Two jointed arms on a helicopter's rotor hub turn the swashplate's inner ring with the mast while it slides and tilts. This part is the upper half of one, from hub to elbow. Take x outward and y sideways from the mast's axis, and heights from the hub pivot.

- Hub pivot: axis along y at x = −12. The hub's flat face is at y = 11 and reaches out to x = 17. A shoulder screw, 4 mm by 6 long, holds a bronze bush 4 × 6 × 5.8.
- Elbow: axis along y at x = 34. The lower link is 9.8 wide, centred on y = 0; its 4 × 10 shoulder screw ends in 7 mm of M3, a 1.5 neck and 5.5 of thread, which this part receives.
- Swing: 14 degrees each way. The blade grips start 22 above the pivot. The hub's M4 cross bolt comes out of the flat face at x = 0, 14 above the pivot; its head or nut there is up to 8.1 across.
- Load: 15 N sideways from bearing drag, at the ball under the lower link, 31 below the elbow.
- 1,280 rpm; 400 a year.

The pivot must lie outside the hub, and the elbow close to the centre line, where the lower link hangs. So the arm is cranked: it runs flat along the hub at y = 11.1 to 16.9, then steps in to y = 5 to 12. Each joint gets 0.1 of play beside its face. The step starts at x = 20, beyond the hub's edge.

It is milled from 7075 plate, since the crank is then only an outline, and the ends are rounded from the sides. The hub end is 5.8 thick, the width of its bush, in a 6 mm bore. The elbow end is 7 thick, so the screw's whole thread is used.

The arm is 9 high. Beside the bush that leaves 3 mm of metal, which the drag bends at 15 N × 46 / (3 × 5.8² / 6) = 41 MPa. The drag also twists the arm, by 15 N × 31 = 465 N mm. Even if the two 1.5 strips beside the bush each took half of that alone, it would be 232 / (0.28 × 5.8 × 1.5²) = 64 MPa of shear, or 118 MPa together with the bending; 7075-T6 yields at about 500. At full swing its top rises to 15.7, under the grips, and passes 2.1 below the cross bolt's nut.

The part in build123d (millimetres):

```python
"""Follower arm. x is outward and y sideways from the mast's axis; z = 0 is the height of its pivots."""

from build123d import *

PIVOT_PLAY = 0.1
BUSH_D = 6
Y = Vector(0, 1, 0)
Z = Vector(0, 0, 1)
DOWN_FROM = (Align.CENTER, Align.CENTER, Align.MAX)


def at(point, out=Z, along=None):
    """A place whose z points out of a face."""
    return Plane(origin=point, z_dir=out, x_dir=along).location


def bored(d, depth, *places, lead=0):
    """Plain holes, with a lead-in if asked."""
    with Locations(*places):
        Cylinder(d / 2, depth, align=DOWN_FROM, mode=Mode.SUBTRACT)
        if lead:
            Cone(d / 2, d / 2 + lead, lead, align=DOWN_FROM, mode=Mode.SUBTRACT)


def rounded(corners, radius):
    """A polygon with round corners; a third number is a corner's own radius."""
    with BuildSketch() as shape:
        with BuildLine():
            Polyline(*[corner[:2] for corner in corners], close=True)
        make_face()
        for corner in corners:
            if r := (corner[2] if len(corner) > 2 else radius):
                fillet(shape.vertices().sort_by_distance((*corner[:2], 0))[0], r)
    return shape.sketch


PITCH_RADIUS = 34
HUB_NECK = (17, 11)
FOLLOWER_PIVOT = -12
FOLLOWER_WIDTH = 5.8
KNUCKLE_WIDTH = 9.8
FOLLOWER_END, FOLLOWER_ROUND = 4.5, 4

near, far = HUB_NECK[1] + PIVOT_PLAY, KNUCKLE_WIDTH / 2 + PIVOT_PLAY
with BuildPart() as arm:
    with BuildSketch():
        add(rounded([(FOLLOWER_PIVOT - 5, near), (HUB_NECK[0] + 3, near, 4.5), (PITCH_RADIUS - 6, far), (PITCH_RADIUS + 5, far), (PITCH_RADIUS + 5, far + 7),
                     (PITCH_RADIUS - 5, far + 7, 4.5), (HUB_NECK[0] + 5, near + FOLLOWER_WIDTH), (FOLLOWER_PIVOT - 5, near + FOLLOWER_WIDTH)], 0))
    extrude(amount=FOLLOWER_END, both=True)
    with BuildSketch(Plane.XZ):
        with Locations(((FOLLOWER_PIVOT + PITCH_RADIUS) / 2, 0)):
            RectangleRounded(PITCH_RADIUS - FOLLOWER_PIVOT + 2 * FOLLOWER_END, 2 * FOLLOWER_END, FOLLOWER_ROUND)
    extrude(amount=-20, mode=Mode.INTERSECT)
    bored(BUSH_D, 20, at((FOLLOWER_PIVOT, 20, 0), Y))
    bored(3, 20, at((PITCH_RADIUS, 20, 0), Y))

result = arm.part
```
